Where the lower end of a shoulder strap meets a back frame, its 38 mm webbing runs over the edge of a 4 mm metal plate, and this piece lies between them and anchors the webbing; the pull is about 50 N. From the frame's middle and a datum line across it, the plate's edge is 143 mm out between 48 and 68 mm up, the webbing is centred 132 mm out, and a clamp bar holds it with two M4 screws at 126 and 138 mm out, 57 mm up. It serves on the left and the right, outdoors, at 120 a year.

The webbing reaches 151 mm out and the plate ends at 143, so without a layer between them the metal edge would saw at it. I let the wing run to 153 mm, past both. It is 2 mm coated nylon fabric, which sheds rain and can be sewn to the webbing.

It is cut flat, with 5 mm corners so that no point lifts or frays first. Its inner end runs back over the plate to 74 mm from the middle. Two 4.5 mm holes take the clamp bar's screws, so bar and stitching share the 50 N.

Nothing on it is handed: turned over, the same blank fits the other side, and one cutting pattern covers all 120.

The model, in CadQuery:

```python
"""Strap wing."""

import cadquery as cq

WING_T = 2
STRAP_X = 132
WING_SCREW = 57
WING_PITCH = 12

WING_SCREWS = [(STRAP_X + x, WING_SCREW) for x in (-WING_PITCH / 2, WING_PITCH / 2)]


def make_strap_wing():
    return (
        cq.Workplane("XY")
        .polyline([(80, 42), (134, 20), (153, 20), (153, 74), (74, 90)])
        .close()
        .extrude(WING_T)
        .edges("|Z")
        .fillet(5)
        .faces(">Z")
        .workplane(origin=(0, 0, 0))
        .pushPoints(WING_SCREWS)
        .hole(4.5)
    )


result = make_strap_wing()
```
